The suction pad of a slab lifter must close against sawn stone or metal that is often wet, gritty and not quite flat, about once a minute and at up to 80 kPa of vacuum. A seal lies in a groove in the pad's face, 15 mm wide and 8 mm deep, whose outer edge measures 508 x 308 mm with 54 mm corners, centred on the pad; within it a friction mat stands 3 mm above the face, and the slab has to come to rest on that mat. One seal goes into each of the 300 lifters built a year, and a worn one has to be replaceable.

The seal must touch the slab first and then give way until the mat carries it. Soft closed-cell foam does that with little force and settles round grit and saw marks, where a firm lip would bridge them and leak. The cells must be closed: open ones would let air through the ring itself and soak up water from a wet slab.

It is 16 mm high: 8 mm in the groove and 8 mm above the face. When the slab meets the mat, 3 mm is left above the face, so the foam is squeezed by 5 of its 16 mm, or 31%. Not all of those 5 mm can be used up by an uneven slab: over a hollow 5 mm deep the foam would only just touch, and leak. Hollows under the ring should stay within about 3 mm, which leaves it squeezed by 2 mm, an eighth of its height.

The ring fills the groove's 15 mm, and the groove's walls hold it against being drawn inward. Inside it, 478 x 278 mm is left for the vacuum to act on.

It is cut from sheet as one endless ring, since a glued joint would be a place to leak. That needs no mould. Double-sided tape holds it down, and a worn ring can be peeled out.

CAD program (OpenSCAD, mm):

```openscad
// Pad seal.

$fn = 192;

PAD_W = 520;
PAD_H = 320;
PAD_R = 60;
PAD_RIM = 6;
SEAL_W = 15;
SEAL_H = 16;

// The pad's outline set in by inset.
module pad_outline(inset) {
    offset(r = PAD_R - inset)
        square([PAD_W - 2 * PAD_R, PAD_H - 2 * PAD_R], center = true);
}

// A band of the given width inside the outline set in by inset.
module pad_band(inset, width) {
    difference() {
        pad_outline(inset);
        pad_outline(inset + width);
    }
}

linear_extrude(SEAL_H)
    pad_band(PAD_RIM, SEAL_W);
```
